- Guides a 6 mm steel pin so that a slide can't turn about its round guide rod. The pin moves in and out by up to 14 mm.
- Used in two places in a laboratory instrument, with the rod 117.5 mm and 44 mm from the pin. Either distance may be off by 0.5 mm.
- Seat in both: an aluminium pocket with round ends, 10.9 x 9.4 mm and 6 mm deep, its long side towards the rod. An 8 mm clearance hole goes on behind it.
- Load: up to 125 N, across the line from rod to pin, and only in a stall; about 16 N in use.
- Turning play at the pin should stay under 0.2 mm.
- Runs without grease, in mist of salt buffer.
- 1,000 a year.

A round hole would fight the guide rod whenever the two distances differ. The bush therefore has a slot: 6.25 mm across, where it must guide, and 7.25 mm towards the rod, where it must give. That allows 0.6 mm either way before pressing.

Acetal runs dry on steel and doesn't mind salt water. The outside is 11 x 9.5 mm, 0.1 mm larger than the pocket, so it holds by its own press fit, and its oblong shape keeps the slot in line. Pressing closes the slot by about as much, which leaves some 0.15 mm of play.

In a stall, the round pin bears with 125 N on the slot's flat side, along a line 6 mm long. With acetal's modulus of 2.8 GPa the contact is some 0.3 mm wide, and the pressure peaks at about 83 MPa. Under such a line acetal starts to yield at about 110 MPa, 1.67 times its yield strength of 65 MPa, so it stands a stall, by a factor of 1.3. The 16 N in use give a peak of about 30 MPa. The walls are 1.6 mm at the sides. Slot and outline are milled in one holding, so they stay concentric, and the piece is then faced to 6 mm.

The part in OpenSCAD (millimetres):

```openscad
// Pin bush. Its slot lies along x, towards the guide rod: the pin only keeps the slide from turning, and the two centre distances may differ by PIN_FLOAT.

$fn = 96;

PIN_D = 6;
PIN_BUSH_W = 9.5;
PIN_BUSH_L = 11;
PIN_BUSH_DEEP = 6;
PIN_PLAY = 0.25;
PIN_FLOAT = 0.5;

eps = 0.01;

// Slot along x, between two arc centres that lie "centres" apart
module slot(centres, width) {
    hull()
        for (side = [-1, 1])
            translate([side * centres / 2, 0])
                circle(d = width);
}

difference() {
    linear_extrude(height = PIN_BUSH_DEEP)
        slot(PIN_BUSH_L - PIN_BUSH_W, PIN_BUSH_W);
    translate([0, 0, -eps])
        linear_extrude(height = PIN_BUSH_DEEP + 2 * eps)
            slot(2 * PIN_FLOAT, PIN_D + PIN_PLAY);
}
```
